- Holds one wheel bearing on the side of a stainless carriage in vacuum.
- Datum: the outer face of the carriage's side rail. The rail is 5.4 mm thick, and a link swings 0.1 mm beyond its inner face, so nothing may stand out there.
- Outward from the datum: a 1 mm shim, 7 mm across, then a bearing with a 5 mm bore, 4 mm wide.
- From the bearing to the case wall is 1.5 mm. A guide button's head takes 0.8 mm of it and needs 0.2 mm of play.
- The axle also holds that button by its stem, 2.55 mm across and 4 mm long.
- Wheel load: 280 N at the bearing's middle.
- No trapped gas; 150 °C bake.
- Four to a valve: 1,200 a year.

Pressing stainless into stainless invites galling, so the axle is turned from aluminium bronze and held by 0.026 mm of grip, with no thread to lock.

The length adds up from the datum: 5 mm for shim and bearing, and 5.2 mm in the rail, which stops 0.2 mm short of the rail's inner face. The head retains the bearing. It can be only 0.5 mm thick, because the button and its play use the rest of the 1.5 mm.

A 2.5 mm bore runs right through. It grips the button's stem and lets gas out behind it. The bore weakens the axle little: 280 N on a 3 mm arm gives 840 N mm, and the 4.99 mm tube sees about 73 MPa. A 0.2 mm chamfer leads it into the rail.

The model, in build123d:

```python
"""Axle. z = 0 is the head's underside, on the bearing's outer face, 5 mm outward from the brief's datum; z points into the rail."""

from build123d import *

UP, DOWN = (Align.CENTER, Align.CENTER, Align.MIN), (Align.CENTER, Align.CENTER, Align.MAX)
BREAK = 0.2
SHIM_D = 7
BEARING_BORE = 5
AXLE_D, AXLE_L, AXLE_HEAD, AXLE_BORE = BEARING_BORE - 0.01, 10.2, 0.5, 2.5


def circles(part, d, *heights):
    """The round edges of that diameter at those heights."""
    return [e for e in part.edges().filter_by(GeomType.CIRCLE) if abs(2 * e.radius - d) < 1e-4 and any(abs(e.arc_center.Z - h) < 1e-4 for h in heights)]


with BuildPart() as axle:
    Cylinder(SHIM_D / 2, AXLE_HEAD, align=DOWN)
    Cylinder(AXLE_D / 2, AXLE_L, align=UP)
    chamfer(circles(axle, AXLE_D, AXLE_L), BREAK)
    Hole(AXLE_BORE / 2)

result = axle.part
```
